- Holds up the free end of a live copper conductor between two earthed side plates.
- Datum: the conductor's underside, midway between the plates.
- Plates: inner faces 62.5 mm to each side. Each has a 9 mm hole 10 mm below the datum.
- Conductor: 40 mm wide, with an M8 thread on its centreline.
- A barrier sheet, 4 mm thick with a tail 39.8 mm wide, lies against the conductor's underside and must be held there.
- A clip for an 8 mm water hose belongs in front, 28 mm left of centre and 10 mm below the datum. It takes an M6 screw.
- Load: conductor and flexible shunt, 4.4 kg, at 4 g: 170 N.
- Spatter, dust and dripping water. 300 a year.

A bridge between two earthed plates that touches live copper has to be an insulator all through, so it is a milled bar of laminate. It is 125 mm long to fill the gap and 20 × 20 mm in section.

M8 threads 19 mm deep in its ends let the plates' screws hold it. They are longer than in metal, because laminate threads are weaker. A notch in the top, 40 mm wide and 4 mm deep, takes the barrier's tail flush. The screw that goes up through a 9 mm hole into the conductor then clamps barrier and bar together.

That hole and the notch leave the weakest section, 11 × 16 mm. With 170 N in the middle of a 125 mm span it sees about 11 MPa, which is little for laminate.

The hose clip gets an M6 thread straight through the bar, between the middle hole and the left end's thread.

The part in CadQuery (millimetres):

```python
"""Conductor support. The origin is the bar's centre, 10 mm below the conductor's underside; z points up and -y to the front."""

from math import radians, tan
import cadquery as cq

SIDES = (-1, 1)
DRILL_POINT = 140
THREADS = {8: (1.25, 6.8)}
CLEAR = {8: 9}
PLATE_GAP = 125
INNER = PLATE_GAP / 2
BUS_W = 40
SUPPORT_W = 20
SUPPORT_THREAD = 19
BARRIER_T = 4
LOOP_CLIP_X = -28


def point_depth(d):
    return d / 2 / tan(radians(DRILL_POINT / 2))


def tapped(d, depth):
    """A blind thread; its tap drill goes two pitches deeper."""
    pitch, core = THREADS[d]
    end = depth + 2 * pitch
    return (
        cq.Workplane("XZ")
        .polyline([(0, 0), (d / 2, 0), (d / 2, -depth), (core / 2, -depth), (core / 2, -end), (0, -end - point_depth(core))])
        .close()
        .revolve(360, (0, 0), (0, 1))
    )


support = (
    cq.Workplane("XY")
    .box(PLATE_GAP, SUPPORT_W, SUPPORT_W)
    .faces(">Z").workplane()
    .hole(CLEAR[8])
    # seat of the barrier's tail
    .faces(">Z").workplane()
    .rect(BUS_W, SUPPORT_W)
    .cutBlind(-BARRIER_T)
)

for s in SIDES:
    thread = tapped(8, SUPPORT_THREAD).rotate((0, 0, 0), (0, 1, 0), s * 90)
    support = support.cut(thread.translate((s * INNER, 0, 0)))

# M6 thread
support = support.cut(
    cq.Workplane("XZ", origin=(LOOP_CLIP_X, 0, 0)).circle(6 / 2).extrude(SUPPORT_W / 2, both=True)
)

result = support
```
